Two places on a pool-cleaner module need the same male hose connection: the water inlet and the sweep outlet. Design one part for both, 40,000 a year.

Measure from the part's open end, toward the socket it sits in. The socket is ABS, 25.1 mm across at the mouth, narrowing 0.6 degrees a side, 14.2 mm deep, with a 19.4 mm bore behind. The joint is permanent. Outward from the mouth, a G 1 nut (33.25 mm, 11 threads an inch) screws on and presses a flat rubber washer, 31.5 mm outside and 21 mm inside, against the connection's end. Tightened, the inlet's nut reaches 14.5 mm back from that end toward the socket.

Pressure is 1 bar and the hardest pull 200 N along the axis. The bodies behind the sockets are too awkward to hold in a lathe, and our moulds have no unscrewing cores.

Since the bodies can't be chucked, the thread goes on a small round part that can. It is moulded in ABS with stock on the threaded length, then turned and threaded in one holding. ABS also lets it be solvent-cemented into its socket.

The spigot is 25 mm across and 14 mm long, with the socket's taper. Between the chamfers that gives about 1,000 mm² of cement. It carries the 200 N pull and the 50 N with which 1 bar pushes the joint apart, so the shear is 0.25 MPa; a sound cemented joint in ABS holds several MPa. The larger threaded part stops against the socket's mouth and sets the depth.

The thread is 15 mm long, with a 1 mm chamfer to start the nut. The bore is 25 mm at the open end, which leaves a flat ring about 3 mm wide for the washer and 2.6 mm of wall under the thread's root. Further in it narrows to 20 mm, so that the spigot keeps a wall of about 2.4 mm as well. That wall is even only once the thread is cut. As moulded, the threaded length is 4.1 to 4.4 mm thick plus the stock, nearly twice the spigot, so it cools last and can sink or hold voids. Gate the part there, and hold the pressure until the gate has set. Turning takes off shallow sinks outside; saw through the first mouldings to look for voids where the thread will be.

The model, in CadQuery:

```python
"""Hose nipple. G 1 male on a cement spigot. x = 0 is the open end, where the washer lies; the socket's mouth is at x = 15, and the spigot runs on along +x."""

import math
import cadquery as cq

DRAFT = 1.0
BORE_DRAFT = 0.6
G1 = 33.25
G1_BORE = 25
G1_LENGTH = 15
NIPPLE_D, NIPPLE_BORE, NIPPLE_SEAT = 25, 20, 14  # cemented in, so that its thread can be cut on the lathe


def taper(length, angle=DRAFT):
    return abs(length) * math.tan(math.radians(angle))


end, spigot, bore = G1_LENGTH + NIPPLE_SEAT, NIPPLE_D / 2 - taper(NIPPLE_SEAT, BORE_DRAFT), NIPPLE_BORE / 2
nipple = (
    cq.Workplane("XY")
    .polyline([
        (0, G1_BORE / 2),
        (0, G1 / 2 - 1),
        (1, G1 / 2),
        (G1_LENGTH, G1 / 2),
        (G1_LENGTH, NIPPLE_D / 2),
        (end - 0.5, spigot),
        (end, spigot - 0.5),
        (end, bore),
        (G1_LENGTH - 1, bore + taper(NIPPLE_SEAT, BORE_DRAFT)),
        (G1_LENGTH - 3, G1_BORE / 2 - taper(G1_LENGTH)),
    ])
    .close()
    .revolve(360, (0, 0, 0), (1, 0, 0))
)

result = nipple
```
